Behind the weatherproof doors of a kiosk, hinged inner doors cover the low-voltage switches, each in an opening 522 mm wide and 1584 mm high. Measured from the opening's centre and front face, two lift-off hinges on the right stand 504 mm above and below the middle, with 4 mm leaves that lie in the gap and reach 16 mm back; on the left, a stop meets the shut door 20 mm behind the front face, and a quarter-turn latch, welded to the door's back, is worked from the front by a square key 229 mm left of centre at mid-height. The door carries only its own weight, swings 130° by a light pull, and is needed 400 times a year.

This door keeps hands out, not weather, so thin sheet is enough if its edges are stiff. It is a shallow tray of 1.52 mm S235, laser-cut and bent.

The face is 514 × 1576 mm, which leaves 4 mm all round; on the right that gap is filled by the hinge leaves. All four edges are folded back to a depth of 20 mm. The fold stiffens the face, gives the hinge leaves 13 mm of flat metal to be welded to, and meets the stop with the door flush. The folds end about 3 mm short of each corner, so that they do not collide in the brake.

One 12 mm hole, 28 mm from the left edge at mid-height, lets the key through to the latch.

The tray weighs 0.887 m² × 11.9 kg/m² = 10.6 kg, so the upper hinge is pulled with only 104 N × 259 / 1008 = 27 N.

The part in build123d (millimetres):

```python
"""Feeder door."""

from collections import namedtuple
from build123d import *

X, Y, Z = Vector(1, 0, 0), Vector(0, 1, 0), Vector(0, 0, 1)
UP = (Align.CENTER, Align.CENTER, Align.MIN)
CUT = Mode.SUBTRACT
THIN = 1.52
WIDTH = 2100
POST = 85
FRONT_OPENING = WIDTH - 2 * POST
GAP = 4
Hinge = namedtuple("Hinge", "name d long pin leaf")
GATE_HINGE, PANEL_HINGE = Hinge("Gate hinge", 16, 110, 9, 22), Hinge("Panel hinge", 12, 60, 7, 16)
PANEL_Y = 95
PANEL_Z0 = 250
PANEL_Z1 = 1834
PANEL_Z = (PANEL_Z0 + PANEL_Z1) / 2
LEVER_POST, STILE, FEEDER_OPENING = 112, 40, 522
PANEL_W = FEEDER_OPENING + 2 * LEVER_POST
FEEDER_X = [-FRONT_OPENING / 2 + (k + 0.5) * PANEL_W for k in range(2)]
DIVIDER_X = -FRONT_OPENING / 2 + 2 * PANEL_W
METERING_X = (DIVIDER_X + FRONT_OPENING / 2) / 2
METERING_OPENING = FRONT_OPENING / 2 - DIVIDER_X - 2 * STILE
INNER_H, INNER_T = PANEL_Z1 - PANEL_Z0 - 2 * GAP, 20
LATCH_EDGE = 28
Door = namedtuple("Door", "name middle yaw width hand opened widest hinge spread bolted", defaults=[GATE_HINGE, 672, False])
INNER_DOORS = [Door(name, (x, PANEL_Y, PANEL_Z), 0, opening - 2 * GAP, 1, 42, widest, PANEL_HINGE, 504)
               for name, x, opening, widest in (("incomer door", FEEDER_X[0], FEEDER_OPENING, 130),
                                                ("feeder door", FEEDER_X[1], FEEDER_OPENING, 130),
                                                ("metering door", METERING_X, METERING_OPENING, 90))]


def at(point, z=Z, x=None):
    """The place at point whose own z, and x if given, lie along these ways."""
    return Location(Plane(point, x_dir=x or (Y if abs(z.X) > 0.9 else X), z_dir=z))


def side(x=0):
    """The sketch plane (y, z) at x."""
    return Plane.YZ.offset(x)


def level(z=0):
    """The sketch plane (x, y) at z."""
    return Plane.XY.offset(z)


def bosses(points, way, d, long, mode=Mode.ADD):
    with Locations(*[at(p, way) for p in points]):
        Cylinder(d / 2, long, align=UP, mode=mode)


def holes(points, way, d, deep):
    bosses(points, way, d, deep, CUT)


def outline(plane, points):
    """A polygon; a third number rounds that corner."""
    with BuildSketch(plane) as shape:
        Polygon(*[p[:2] for p in points], align=None)
        for p in points:
            if len(p) > 2:
                fillet(shape.vertices().sort_by_distance((*p[:2], 0))[0], p[2])
    return shape.sketch


def folded(plane, points, t, r=None):
    """The section of a sheet that is bent along this middle line; a third number is that bend's own inside radius."""
    line = [Vector(*p[:2]) for p in points]
    ways = [(b - a).normalized() for a, b in zip(line, line[1:])]
    faces = {1: [], -1: []}
    for k, point in enumerate(line):
        before, after = ways[max(k - 1, 0)], ways[min(k, len(ways) - 1)]
        mitre = Z.cross(before + after) / (1 + before.dot(after))
        turn = before.cross(after).Z
        inside = points[k][2] if len(points[k]) > 2 else r or t
        for s, face in faces.items():
            corner = point + mitre * (s * t / 2)
            face.append((corner.X, corner.Y, inside + t * (s * turn < 0)) if abs(turn) > 1e-9 else (corner.X, corner.Y))
    return outline(plane, faces[-1] + faces[1][::-1])


def mirrored(points):
    """A line that is symmetric about the second axis, from its right half, given from the middle outward."""
    return [(-p[0], *p[1:]) for p in points[::-1]] + points


def trough(wide, deep, t):
    """The middle line of a folded channel whose face lies on the first axis."""
    return mirrored([((wide - t) / 2, t / 2), ((wide - t) / 2, deep)])


def swapped(points):
    return [(p[1], p[0], *p[2:]) for p in points]


def tray(wide, high, deep, t):
    """An upright pan: its face lies on y = 0, centred, and four flanges point to +y."""
    with BuildPart() as part:
        extrude(folded(level(), trough(wide, deep, t), t), high / 2 - 2 * t, both=True)
        extrude(folded(side(), swapped(trough(high, deep, t)), t), wide / 2 - 2 * t, both=True)
    return part.part


width = INNER_DOORS[0].width
high = INNER_H

with BuildPart() as part:
    add(tray(width, high, INNER_T, THIN))
    holes([(LATCH_EDGE - width / 2, 0, 0)], Y, 12, THIN)

result = part.part
```
